Between a mower's blade motor and its plastic cutting disc sits a part that must run true at 2,300 rpm and pass 0.5 Nm in either direction, since the motor also brakes the disc. Taking the disc's upper face as datum, the 8 mm motor shaft comes from above and ends 2.5 mm below it, with a flat 3.5 mm from its axis and an M4 thread in its end for a 12 mm washer; the disc is 3 mm thick with a 14.1 mm bore, and three M4 x 10 screws come up through it on a 21 mm circle. A fixed guard with a 32 mm hole begins 13.5 mm above the datum. Wet clippings reach the part, and 30,000 are needed each year.

Running true matters most, so bore, seat and spigot are turned in one set-up from bar. Aluminium 6061-T6 cuts fast, resists wet grass and holds M4 threads; a plastic hub would creep under a set screw.

The body is 30 mm across and 12 mm high, which stays 1.5 mm below the guard. A 14 mm spigot, 2.5 mm long, centres the disc and ends level with the shaft, where the washer closes it off.

An M4 set screw through the side bears on the shaft's flat and carries the torque both ways. The end screw only keeps the hub on, so braking cannot unscrew the drive. The three disc screws get 7 mm of thread and share the peak torque at 0.5 / (3 × 0.0105) = 16 N each. The set screw's hole lies midway between two of them.

The model, in CadQuery:

```python
"""Disc hub."""

import math
import cadquery as cq

HUB_D = 30
HUB_H = 12
HUB_PCD = 21
SPINDLE_D = 8


def polar(r, degrees):
    return r * math.cos(math.radians(degrees)), r * math.sin(math.radians(degrees))


HUB_HOLES = [polar(HUB_PCD / 2, 60 + 120 * k) for k in range(3)]
HUB_SPIGOT, HUB_CHAMFER = (14, 2.5), 0.5


def make_hub():
    """A set screw on the spindle's flat carries the torque either way; the end screw only keeps the hub on."""
    set_screw = cq.Workplane("YZ", origin=(0, 0, HUB_H / 2)).circle(4 / 2).extrude(HUB_D)
    return (
        cq.Workplane("XY")
        .circle(HUB_D / 2)
        .extrude(HUB_H)
        .faces("<Z")
        .workplane()
        .circle(HUB_SPIGOT[0] / 2)
        .extrude(HUB_SPIGOT[1])
        .edges("<Z or >Z")
        .chamfer(HUB_CHAMFER)
        .faces(">Z")
        .workplane()
        .hole(SPINDLE_D)
        .faces(">Z")
        .workplane()
        .pushPoints(HUB_HOLES)
        .hole(4)
        .cut(set_screw)
    )


result = make_hub()
```
